This frame hangs under a hanger and carries busbar trunking indoors; 30,000 are needed a year. Depths run forward from its rear face.
- Casing 95 mm high, 29 mm deep, edges rounded 2 mm, entering from the front.
- 981 N down at 31 mm, also with the front strap open.
- M8 hanger bolt at 35.5 mm; head and washer reach 6.1 mm below the top sheet, clear of the casing. Hanger lips 23.6 mm apart keep the top square.
- Strap, inner face at 46 mm: its 9.5 mm toe passes the floor and turns forward at 3.6 mm outer radius. Toe and upper tab bear on faces 111.5 mm apart.
- M5 strap screw at 55.2 mm, 10 mm washer: held while the washer is 0.8 mm up, released forwards at 1.6 mm.
- M6 wall screws behind; M6 accessories each side, 46 mm apart.

With the strap open, the load tries to unfold a C. I stamp it from 1.5 mm S355, 23 mm wide, with 16 mm flanges on the back and 8.5 mm on the arms. At the back's holes, 981 × 26.6 / 116 plus 20 MPa of direct pull makes 245 MPa, against 355.

The bends alone could not hold the arms. Tongues on the back's flanges butt into sockets in the arms' flanges, and these seams are laser welded.

With the strap shut, the flange edges leave an opening of 96 × 30 mm, and the bolt's head stays 0.9 mm inside them. The lower arm's flanges have rounded front corners to lead the casing in.

The toe's slot is 10 mm wide, 0.25 mm clear each side. The screw enters an open 5.5 mm notch. Beside it, two lanced barbs rise 1.15 mm, between the washer's held and released heights, and their 30° ramps let it ride back over. The lower arm also has an oblong hole and a shallow notch at its tip.

The part in CadQuery (millimetres):

```python
"""Stirrup. A flanged C; tongues on the back's flanges are welded into the arms' flanges. Origin: middle of the back."""

import cadquery as cq

T, R = 1.5, 1.2  # thickness of the sheet, and the inside radius of its bends
RO = R + T
CORNER = T / 2  # radius of punched corners
RELIEF = 0.8  # open corners reach this far past their bends
STIRRUP_W, STIRRUP_H = 23, 113
UPPER_ARM, LOWER_ARM = 61, 55.5
ARM_FLANGE, BACK_FLANGE, LEAD_IN_R = 8.5, 16, 3
SEAM_FROM, TONGUE_FROM, TONGUE_TO, TONGUE_H, TONGUE_TAPER = 5, 10, 21, 4, 2
SLIT, SLIT_TO = 0.8, 15
WALL_HOLE_D, WALL_HOLE_W, WALL_PITCH = 8, 6.6, 23  # ISO 273 clearance for M6
SIDE_HOLE_D, SIDE_HOLE_AT = 6.5, 9.5
FLOOR_HOLE_AT = 10.5
NOTCH_W, NOTCH_L, TIP_NOTCH = 5.5, 9, 1.5
SLOT_PLAY = 0.25  # round the strap in its slot
BARB_W, BARB_L, BARB_RISE, BARB_X, BARB_ROOT = 2.4, 2.5, 30, 5.7, 59.9  # lanced; they latch the strap screw's washer
BOLT_HOLE = 9
TOE_W = 9.5
STRAP_T, STRAP_R = 2, 1.6
STRAP_AT = 46  # its inner face, from the stirrup's back
BOLT_AT = 35.5  # from the stirrup's back
STIRRUP_WEB = STIRRUP_W / 2 - RO  # half widths and heights of the flats
STIRRUP_BACK = STIRRUP_H / 2 - RO
TONGUE_Z = ARM_FLANGE - TONGUE_H
STRAP_RO = STRAP_R + STRAP_T
SLOT_W, SLOT_D = TOE_W + 2 * SLOT_PLAY, STRAP_RO + SLOT_PLAY
PIVOT_AT = STRAP_AT + STRAP_RO
TONGUE = [(RO, ARM_FLANGE + SLIT), (SEAM_FROM, ARM_FLANGE, CORNER), (TONGUE_FROM, ARM_FLANGE, CORNER),
          (TONGUE_FROM + TONGUE_TAPER, TONGUE_Z, CORNER), (TONGUE_TO - TONGUE_TAPER, TONGUE_Z),
          (TONGUE_TO, ARM_FLANGE), (BACK_FLANGE, ARM_FLANGE, T)]
SOCKET = [(0, RO, CORNER), (0, ARM_FLANGE, T), (TONGUE_FROM - SLIT, ARM_FLANGE),
          (TONGUE_FROM + TONGUE_TAPER - SLIT, TONGUE_Z - SLIT, CORNER), (SLIT_TO, TONGUE_Z - SLIT, CORNER),
          (SLIT_TO, TONGUE_Z), (TONGUE_TO - TONGUE_TAPER, TONGUE_Z), (TONGUE_TO, ARM_FLANGE)]
UPPER_FLANGE = [*SOCKET, (UPPER_ARM, ARM_FLANGE, CORNER), (UPPER_ARM, RO)]
LOWER_FLANGE = [*SOCKET, (LOWER_ARM, ARM_FLANGE, LEAD_IN_R), (LOWER_ARM, RO)]
SIDE = cq.Plane(origin=(0, 0, 0), xDir=(0, -1, 0), normal=(-1, 0, 0))  # depth, height


def panel(plane, corners):
    """A flat of sheet on the plane; a corner is (x, y) or (x, y, radius)."""
    points = [corner[:2] for corner in corners]
    flat = cq.Sketch().polygon([*points, points[0]])
    for x, y, radius in [corner for corner in corners if len(corner) == 3]:
        flat.vertices(cq.selectors.NearestToPointSelector((x, y, 0))).fillet(radius).reset()
    return cq.Workplane(plane).placeSketch(flat).extrude(T)


def fold(plane, origin, length, way=1):
    """A quarter bend round the plane's normal at origin, from local +x to +y, or to -y if way is -1."""
    s = 0.5 ** 0.5
    return (
        cq.Workplane(plane, origin=origin)
        .moveTo(R, 0)
        .threePointArc((R * s, way * R * s), (0, way * R))
        .lineTo(0, way * RO)
        .threePointArc((RO * s, way * RO * s), (RO, 0))
        .close()
        .extrude(length)
    )


neck, shoulder = STIRRUP_WEB - RELIEF, STIRRUP_H / 2 - ARM_FLANGE - SLIT


def at_arm(way, corners):
    return [(depth, way * (STIRRUP_H / 2 - height), *radius) for depth, height, *radius in corners]


wall_hole = cq.Sketch().circle(WALL_HOLE_D / 2).rect(WALL_HOLE_W, 2 * WALL_HOLE_D, mode="i")

side = cq.Plane(origin=(STIRRUP_W / 2, 0, 0), xDir=(0, -1, 0), normal=(-1, 0, 0))
stirrup = (
    panel("XZ", [(0, -STIRRUP_BACK), (neck, -STIRRUP_BACK), (neck, -shoulder, CORNER),
                 (STIRRUP_WEB, -shoulder), (STIRRUP_WEB, shoulder),
                 (neck, shoulder, CORNER), (neck, STIRRUP_BACK), (0, STIRRUP_BACK)])
    .union(fold("XY", (STIRRUP_WEB, -RO, -shoulder), 2 * shoulder))
    .union(panel(side, at_arm(-1, TONGUE) + at_arm(1, TONGUE)[::-1]))
)
for way, length, flange in (1, UPPER_ARM, UPPER_FLANGE), (-1, LOWER_ARM, LOWER_FLANGE):
    arm = cq.Plane(origin=(0, 0, way * STIRRUP_H / 2), xDir=(1, 0, 0), normal=(0, 0, -way))
    root, tip = (STIRRUP_WEB, way * (RO + RELIEF)), (STIRRUP_WEB, way * length)
    stirrup = (
        stirrup
        .union(fold("YZ", (0, -RO, way * STIRRUP_BACK), neck, way))
        .union(panel(arm, [(0, way * RO), (neck, way * RO), (neck, root[1], CORNER), root, tip, (0, way * length)]))
        .union(fold("XZ", (STIRRUP_WEB, -RO - RELIEF, way * STIRRUP_BACK), length - RO - RELIEF, way))
        .union(panel(side, at_arm(way, flange)))
    )

# a barb rises toward the back
barb_root = (BARB_X, -BARB_ROOT, (STIRRUP_H - T) / 2)
barb = cq.Workplane("XY").box(BARB_W, BARB_L, T, centered=(True, False, True))
stirrup = (
    stirrup
    .cut(barb.translate(barb_root))
    .union(barb.rotate((0, 0, 0), (1, 0, 0), BARB_RISE).translate(barb_root))
    .union(cq.Workplane("XY").cylinder(BARB_W, T / 2).rotate((0, 0, 0), (0, 1, 0), 90).translate(barb_root))
    .mirror("YZ", union=True)
)

# for wall screws
stirrup = stirrup.cut(
    cq.Workplane("XZ")
    .pushPoints([(0, -WALL_PITCH), (0, 0), (0, WALL_PITCH)])
    .placeSketch(wall_hole)
    .extrude(T)
)
stirrup = stirrup.cut(
    cq.Workplane(SIDE)
    .pushPoints([(SIDE_HOLE_AT, WALL_PITCH), (SIDE_HOLE_AT, -WALL_PITCH)])
    .circle(SIDE_HOLE_D / 2)
    .extrude(STIRRUP_W / 2, both=True)
)

# bolt hole, and the strap screw's open notch
top = (0, 0, STIRRUP_H / 2 - T)
stirrup = (
    stirrup
    .cut(cq.Workplane("XY", origin=top).moveTo(0, -BOLT_AT).circle(BOLT_HOLE / 2).extrude(T))
    .cut(cq.Workplane("XY", origin=top).moveTo(0, -UPPER_ARM).slot2D(2 * NOTCH_L, NOTCH_W, 90).extrude(T))
)

# floor hole, the strap's slot, tip notch
strap_slot = cq.Sketch().rect(SLOT_W, SLOT_D).vertices().fillet(CORNER).reset()
tip_notch = cq.Sketch().rect(NOTCH_W, 2 * TIP_NOTCH).vertices().fillet(CORNER).reset()
for y, opening in (-FLOOR_HOLE_AT, wall_hole), (SLOT_D / 2 - PIVOT_AT, strap_slot), (-LOWER_ARM, tip_notch):
    stirrup = stirrup.cut(
        cq.Workplane("XY", origin=(0, y, -STIRRUP_H / 2)).placeSketch(opening).extrude(T)
    )

result = stirrup
```
